- Encloses the mains terminals behind a generator's steel control panel, so that nobody reaching in from behind can touch them.
- Datum: a point on the panel's flat back; x along the panel.
- Devices to cover, centred on the x line: sockets with 48 mm square flanges at x = 37 and 86, a breaker 38 × 39 mm at -17, and a voltmeter 52 × 44 mm at -79.
- Their terminals end 44 mm behind the panel. Insulated receptacles add 14 mm, and the 2.8 mm leads must then bend away.
- M4 studs, 10 mm long, stand on the panel at x = ±125.
- A three-core harness enters from behind through a bushing that snaps into a 16 mm hole.
- The engine shakes behind it: at most 85 mm deep.
- A loose terminal may glow. 50,000 a year.

Because a bad contact can get hot, the box is flame-retardant ABS. It is injection moulded with 2 mm walls and 1.5° of draft, so that it leaves the mould.

The outside is 228 × 58 mm. Inside, that leaves 2 mm beyond the last socket's flange and 3 mm above and below it. The depth comes from the wiring: terminals and receptacles take 58 mm, and the 74 mm box has 72 mm inside. The leads get 14 mm to turn in, and 11 mm of the permitted depth stays free for the shaking engine.

Two ears, 3 mm thick, carry 4.5 mm holes for the studs. They lie flat on the panel with the mouth, so nuts on two studs close it all round. The harness hole is in the back wall at x = 70.

The part in CadQuery (millimetres):

```python
"""Panel box."""

from math import radians, tan
import cadquery as cq

EAR_T = 3
BOX_SIZE = (228, 58)
BOX_DEEP = 74
BOX_WALL = 2
BOX_EAR = 125
HARNESS_X = 70
HARNESS_D = 16


def box_form(inset, edge=4, draft=1.5):
    """What a drawn or moulded wall encloses, inset from its outer face."""
    step = inset * tan(radians(45 - draft / 2))
    outline = (
        cq.Sketch()
        .rect(BOX_SIZE[0] - 2 * step, BOX_SIZE[1] - 2 * step)
        .vertices()
        .fillet(6 - step)
        .reset()
    )
    return (
        cq.Workplane("XY", origin=(0, 0, -inset))
        .placeSketch(outline)
        .extrude(BOX_DEEP, taper=draft)
        .faces(">Z")
        .edges()
        .fillet(edge - inset)
    )


result = (
    cq.Workplane("XY")
    .slot2D(2 * BOX_EAR + 16, 16)
    .extrude(EAR_T)
    .union(box_form(0))
    .cut(box_form(BOX_WALL))
    .faces(">Z")
    .workplane(origin=(0, 0, 0))
    .pushPoints([(-BOX_EAR, 0), (BOX_EAR, 0)])
    .hole(4.5)
    .faces(">Z")
    .workplane(origin=(0, 0, 0))
    .pushPoints([(HARNESS_X, 0)])
    .hole(HARNESS_D)
)
```
